Two round rails under a drone's hub carry its camera and battery. Each rail is held at two points by a rubber grommet, and this part holds one grommet under the hub's plate.

- The grommet has a groove 15 mm in diameter and 6 mm wide, with lips 18 mm across.
- The rail's axis runs 12.5 mm below the plate and parallel to it.
- Two M2.5 screws come down through the plate, 8 mm to either side of the axis, and reach up to 6.5 mm below it. Nothing can be reached from underneath to hold a nut.
- Worst load in flight: 13 N downward, with all the cargo at the nose.
- The grommet is pushed in by hand before the part goes on the plate.
- Dry outdoor use from -5 to 40 °C.
- Four per aircraft, 8,000 a year.

As no nut can be held from below, the screws must find their thread in the part itself. PA6-GF30 takes a tapped M2.5 thread well enough for 13 N, and at 8,000 a year moulding is the cheapest way to this shape.

It is a ring, 22 mm outside and 15 mm inside, that runs up into a flat-topped block of the same width. The 6 mm thickness fills the grommet's groove, so the grommet's lips hold it on both sides. The wall under the rail is 3.5 mm.

The mould parts at mid-thickness with half a degree of draft each way, and the eye comes out finished. The screw holes run across that direction, so they are drilled and tapped in a jig afterwards. The thread is 7.3 mm deep, more than the longest screw reaches. It ends beside the eye, where the wall is thinnest, about 0.7 mm at the drill's end.

The model, in build123d:

```python
"""Rail ring. Carries a rail in a rubber grommet under the hub's plate. It lies flat, with the rail's axis on z; y is up in the aircraft, and the plate's underside is at y = 12.5."""

from math import radians, tan
from build123d import *

DRAFT = 1.0
DRILL_POINT = tan(radians(31))  # a 118 degree drill's cone: height over radius
PITCH = {1.6: 0.35, 2: 0.4, 2.5: 0.45, 3: 0.5, 5: 0.8}  # ISO metric coarse threads
LOWER_Z = 196.5
END_SCREW_X = 22
RAIL_X = 30
RAIL_Z = 184
RING_D, RING_EYE_D, RING_T, RING_SCREW_X = 22, 15, 6, END_SCREW_X - RAIL_X
RING_TAP, RING_DRILL = 7.3, 8.1


def outline(points, radius=0):
    """A polygon, with its corners rounded."""
    area = sum(a[0] * b[1] - a[1] * b[0] for a, b in zip(points, points[1:] + points[:1]))
    with BuildSketch() as sketch:
        Polygon(*(points if area > 0 else points[::-1]), align=None)
        if radius:
            fillet(sketch.vertices(), radius)
    return sketch.sketch


def turned(profile):
    """A half section of (diameter, z) corners, to be revolved about z."""
    return Plane.XZ * outline([(d / 2, z) for d, z in profile])


def drafted(sketch, height, angle=DRAFT):
    """The sketch raised by height, with draft on all of its walls; a negative angle opens it upward."""
    solids = []
    for island in sketch.faces():
        with BuildPart() as prism:
            extrude(island, amount=height, dir=(0, 0, 1))
            draft([face for face in prism.faces() if abs(face.normal_at().Z) < 0.01], Plane.XY, angle)
        solids += prism.solids()
    return Part(solids)


def tapped(d, thread, depth):
    """A blind tapped hole that runs down from z = 0: thread, tap drill and point."""
    core = d - PITCH[d]
    with BuildPart() as hole:
        revolve(turned([(0, 1), (d, 1), (d, -thread), (core, -thread), (core, -depth), (0, -depth - core / 2 * DRILL_POINT)]), Axis.Z)
    return hole.part


machined = True

top = LOWER_Z - RAIL_Z
with BuildPart() as ring:
    with BuildSketch(mode=Mode.PRIVATE) as section:
        Circle(RING_D / 2)
        Rectangle(RING_D, top, align=(Align.CENTER, Align.MIN))
        Circle(RING_EYE_D / 2, mode=Mode.SUBTRACT)
    add(drafted(section.sketch, RING_T / 2, DRAFT / 2))
    mirror(about=Plane.XY)
    if machined:
        with Locations(*[Pos(side * RING_SCREW_X, top) * Rot(-90, 0, 0) for side in (-1, 1)]):
            add(tapped(2.5, RING_TAP, RING_DRILL), mode=Mode.SUBTRACT)

result = ring.part
```
